A screwed chamber door on a laboratory instrument is turned with a loose hand tool. Design that tool.

- It passes through a 6.2 mm cross hole in a 25 mm round boss on the door's axis, and must slide freely and lift out.
- The user may push at both ends, or slide the tool to one side and push at one end.
- Torque on the door: up to 15 N·m.
- The door's axis is 135.5 mm above the bench, and the tool must swing past the bench in any position.
- It is handled with wet or gloved hands, near ethanol and acetone, and gets dropped.
- Quantity: 120 a year.

One-sided use is the worst case. With a 120 mm bar slid until its short end is flush with the boss, the hand is 107.5 mm from the axis and pushes with 15,000/107.5 = 140 N. At the boss's edge, 95 mm from the hand, a 6 mm bar then bends at 32 × 140 × 95/(π × 6³) = 627 MPa. Ordinary 304 or 316 bar yields near 205 MPa and would stay bent. Type 420 stainless, hardened, carries the load and still resists rust.

The 6 mm diameter leaves 0.2 mm of play in the hole. At 120 mm long, the bar clears the bench by about 28 mm even when slid fully to one side.

Both ends are chamfered 0.5 mm, to find the hole and spare the hand. It is cut from round bar, faced and chamfered in the lathe, then hardened.

The model, in build123d:

```python
"""Door bar."""

from build123d import *

EDGE = 0.5
BAR_D = 6
BAR_L = 120


def barrel(d, z0, z1, edge=EDGE):
    """The outline of a cylinder with both edges chamfered."""
    return [(d - 2 * edge, z0), (d, z0 + edge), (d, z1 - edge), (d - 2 * edge, z1)]


def turned(outline, mode=Mode.ADD):
    """Revolves an outline of (diameter, z) about z."""
    with BuildSketch(Plane.XZ) as section:
        Polygon((0, outline[0][1]), *[(d / 2, z) for d, z in outline], (0, outline[-1][1]), align=None)
    revolve(section.sketch.faces(), Axis.Z, mode=mode)


with BuildPart() as bar:
    turned(barrel(BAR_D, -BAR_L / 2, BAR_L / 2))

result = bar.part
```
